Inside a vacuum coater's cabinet, the turbopump's hose has to be joined to a pipe that passes through the side wall. The hose ends in a KF16 flange (30 mm across, 17.2 mm recess, 15° back). The part that joins them is yours.

Depths count inward from the wall's outer face, on the pipe's axis:

- A locknut on the pipe ends at 8 mm.
- The pipe's G3/8 outside thread ends at 19.85 mm. A 10 mm nose goes on to 21 mm, with an O-ring of 10 x 1.5 mm round it. The bore is 8 mm. The pipe is of 304 stainless steel.
- The KF16 face must lie at 32 mm. The hose's clamp reaches 6 mm behind that face and is 23 mm wide inside.

There is vacuum within and air at 1 bar outside, and the joint must not leak. It is tightened with a spanner inside the cabinet. 40 a year.

Two seals decide this part: the KF16 face on one side and an O-ring round the pipe's nose on the other. I turn it from 304 bar, which takes a clean sealing face and doesn't rust. The pipe is of 304 too, and two such threads can seize when they are screwed together dry. Thread locker therefore goes on the thread first, clear of the O-ring; it also keeps the hose from working the part loose.

The pipe's nose bottoms on a flat floor at 21 mm. The O-ring is then left 1.15 mm of height, a squeeze of (1.5 - 1.15) / 1.5 = 23%, and tightening harder adds nothing until the nose yields. The nose is a ring of 10 mm outside and 8 mm inside, or 28 mm2; at 200 MPa it yields under 5.7 kN. Wet thread locker can bring the friction down to 0.1; the thread's pitch, its friction and the nose's then take only 5.7 kN x (0.2 + 0.9 + 0.45) mm = 9 N m. The part is therefore tightened to 5 N m and no more. Floor and G3/8 thread are cut in one chucking, so the floor is square to the thread and the ring is pressed evenly. A 2 mm relief at the floor lets the thread run out, and 9 mm of thread remain.

The collar is 24 mm across, too large for the clamp. It therefore begins 9 mm behind the KF16 face, 3 mm beyond the clamp, with a 20 mm neck between. Its other end stops 2 mm short of the locknut. Two flats, 22 mm across, take the spanner. The 8 mm bore continues the pipe's.

CAD program (build123d, mm):

```python
"""Inner flange. KF16 for the turbo's hose, screwed on the pipe; z = 0 is the turned floor on which the O-ring seals, at a depth of 21, and z points out toward the wall"""

from math import radians, tan
from build123d import *

def pair_of(dx, dy, about=(0, 0)):
    return [(about[0] + i * dx / 2, about[1] + i * dy / 2) for i in (-1, 1)]


G38 = (16.66, 1.337)
KF16 = (30, 17.2, 20)
KF_RIM = 3
KF_RECESS = 2.5
KF_TAPER = 15
VALVE_BORE = 8
BULKHEAD_SHANK = 21
BULKHEAD_IN = 32
COLLAR_D, COLLAR_L, COLLAR_FLATS, COLLAR_DEPTH, COLLAR_RELIEF = 24, 13, 22, 11, 2
CUT, HERE = Mode.SUBTRACT, [(0, 0)]


def outline(*corners):
    """A polygon of (x, y) corners; (x, y, r) is rounded."""
    with BuildSketch() as sketch:
        Polygon(*[c[:2] for c in corners], align=None)
        for x, y, r in (c for c in corners if len(c) == 3):
            fillet(sketch.vertices().sort_by_distance((x, y, 0))[0], r)
    return sketch.sketch


def oblong(w, h, r=0, at=HERE):
    with BuildSketch() as sketch:
        with Locations(*at):
            RectangleRounded(w, h, r) if r else Rectangle(w, h)
    return sketch.sketch


def kf_profile(size, z=0, way=1):
    """Half the section of a KF flange whose face lies at z and looks along way: from the recess's floor round to the tube."""
    flange, recess, tube = size
    back = KF_RIM + (flange - tube) / 2 * tan(radians(KF_TAPER))
    return [(d / 2, z - way * depth) for d, depth in ((recess, KF_RECESS), (recess, 0), (flange, 0), (flange, KF_RIM), (tube, back))]


def pad(sketch, z0, z1, on=Plane.XY, mode=Mode.ADD):
    extrude(on.offset(z0) * sketch, z1 - z0, dir=on.z_dir, mode=mode)


def pocket(sketch, z0, z1, on=Plane.XY):
    pad(sketch, z0, z1, on, CUT)


def boss(d, z0, z1, at=HERE, on=Plane.XY, mode=Mode.ADD):
    with BuildSketch() as sketch:
        with Locations(*at):
            Circle(d / 2)
    pad(sketch.sketch, z0, z1, on, mode)


def bore(d, z0, z1, at=HERE, on=Plane.XY):
    boss(d, z0, z1, at, on, CUT)


def turned(*profile, on=Plane.XY, mode=Mode.ADD):
    """A profile of (radius, z), revolved."""
    revolve(on.location * (Plane.XZ * outline(*profile)), Axis(on.origin, on.z_dir), mode=mode)


face, back = BULKHEAD_SHANK - BULKHEAD_IN, COLLAR_DEPTH - COLLAR_L
with BuildPart() as flange:
    turned((0, face + KF_RECESS), *kf_profile(KF16, face, -1), (KF16[2] / 2, back), (0, back))
    boss(COLLAR_D, back, COLLAR_DEPTH)
    pocket(oblong(COLLAR_D, 4, at=pair_of(0, COLLAR_FLATS + 4)), back, COLLAR_DEPTH)
    bore(G38[0], 0, COLLAR_DEPTH)
    bore(17, 0, COLLAR_RELIEF)  # thread relief
    bore(VALVE_BORE, face, 0)

result = flange.part
```
